Each bottom corner of a 680 kg machine needs a part that takes both a levelling foot and a swivel castor; there are four corners, in mirrored pairs, and 48 are made a year. From the frame's outer corner, with x along the 50 mm wide front or rear rail and y along the side, a hollow 40 x 60 post stands above the corner, the foot's M16 stud is at 20, 30 and its base is 80 across, and the castor's axis is at 170, 65. The castor has a 3 mm top plate of 100 x 85 with holes 80 x 60 apart for M8 x 12 bolts, and its wheel trails by 38 and sweeps a radius of 89; on an uneven floor two diagonal castors carry the whole machine.

Two castors under 680 kg take 340 kg each, or 3.3 kN. The castor's axis lies 15 beyond the rail's edge and the wheel trails by 38, so the lever is up to 53 and the moment 177 N m. If only the 100 mm over the castor's top plate resists it, a 10 mm plate sees 177,000 / (100 x 10² / 6) = 106 MPa. At 6 mm it would see 295, beyond the 235 at which S235 yields.

The plate is 240 x 120, laser-cut, then tapped. The M8 bolts reach 9 into it and stop 1 below its top, clear of the rail. The M16 thread lies under the middle of the post, so the load goes straight up and the stud can rise into the hollow. The wheel clears the foot's base by 25 as it swivels.

All holes go right through, so the same plate, turned over, fits the mirrored corners.

The model, in build123d:

```python
"""Foot plate."""

from build123d import *

ORIGIN = Location()
BOTH = (-1, 1)


def corners_of(at, wide, high):
    return [at * Pos(i * wide / 2, j * high / 2, 0) for j in BOTH for i in BOTH]


def length(span):
    return span[1] - span[0]


POST_W = 40
POST_D = 60
TUBE_R = 4
FOOT_PLATE, CASTOR_OFFSET, CASTOR_HOLES = (240, 120, 10), (170, 65), (80, 60)
FOOT_HOLE = Pos(POST_W / 2, POST_D / 2, FOOT_PLATE[2] / 2)
CUT = Mode.SUBTRACT
HANGING = (Align.CENTER, Align.CENTER, Align.MAX)


def about(size):
    return (-size / 2, size / 2)


def slab(wide, high, zs, radius=0, at=ORIGIN, mode=Mode.ADD):
    with BuildSketch(Plane(at).offset(zs[0]), mode=Mode.PRIVATE) as outline:
        RectangleRounded(wide, high, radius) if radius else Rectangle(wide, high)
    extrude(outline.sketch, length(zs), mode=mode)


def drill(places, d, depth):
    """Holes from each place down its own z axis."""
    with Locations(*places):
        Cylinder(d / 2, depth, align=HANGING, mode=CUT)


wide, deep, t = FOOT_PLATE
with BuildPart() as plate:
    slab(wide, deep, about(t), TUBE_R, Pos(wide / 2, deep / 2))
    drill([FOOT_HOLE], 16, t)
    drill(corners_of(Pos(*CASTOR_OFFSET, t / 2), *CASTOR_HOLES), 8, t)

result = plate.part
```
